- Flat platform over the hub of a six-rotor drone, for a receiver, GPS or other instruments.
- Stands on four posts with M3 threads, 36 mm apart across the craft and 110 mm along it.
- Carries up to 300 g, held by 20 mm hook-and-loop straps whose place along the craft the user chooses within the middle 50 mm.
- Landings reach 3 g.
- Propeller tips pass about 180 mm from the hub's centre.
- Used outdoors; every gram counts.
- One per craft, 400 a year.

At 3 g the 300 g load is 9 N. In the middle of the 110 mm span it gives 9 x 110 / 4 = 250 N mm. Across the strap slots 51 mm of width is left, so a 1.5 mm plate sees about 13 MPa. G10 laminate takes that many times over, and there is no reason to go thicker.

The plate is 66 x 130 mm, far inside the propellers' reach, and routed from sheet. Two slots of 52 x 3 mm run lengthwise, 43 mm apart. Being longer than the strap is wide, they let the user slide the load along to balance the craft.

Beside the slots the outline narrows to 57 mm, which still leaves 5.5 mm of edge for the strap to pull on. The ends keep their full width round the four 3.2 mm post holes. Corners are rounded to 6 mm.

CAD program (build123d, mm):

```python
"""Deck."""

from build123d import *

CLEAR = {2: 2.2, 2.5: 2.8, 3: 3.2}
PLATE = 1.5
DECK_HOLES = (36, 110)
DECK_EAR, DECK_EAR_FROM, DECK_WAIST, DECK_WAIST_TO, DECK_END, DECK_CORNER = 33, 45, 28.5, 41, 65, 6
STRAP_SLOT = (52, 3)
DECK_SLOT_X = 21.5


def corners(x_pitch, y_pitch):
    """The four places of a rectangular pattern."""
    return [(sx * x_pitch / 2, sy * y_pitch / 2) for sx in (-1, 1) for sy in (-1, 1)]


def about_both(quarter):
    """An outline from its first quarter, given anticlockwise."""
    half = quarter + [(-x, y) for x, y in quarter[::-1]]
    return half + [(-x, -y) for x, y in half]


with BuildPart() as plate:
    with BuildSketch() as outline:
        Polygon(*about_both([(DECK_WAIST, DECK_WAIST_TO), (DECK_EAR, DECK_EAR_FROM), (DECK_EAR, DECK_END)]), align=None)
        fillet(outline.vertices(), DECK_CORNER)
        with GridLocations(2 * DECK_SLOT_X, 0, 2, 1):
            SlotOverall(*STRAP_SLOT, rotation=90, mode=Mode.SUBTRACT)
        with Locations(*corners(*DECK_HOLES)):
            Circle(CLEAR[3] / 2, mode=Mode.SUBTRACT)
    extrude(amount=PLATE)

result = plate.part
```
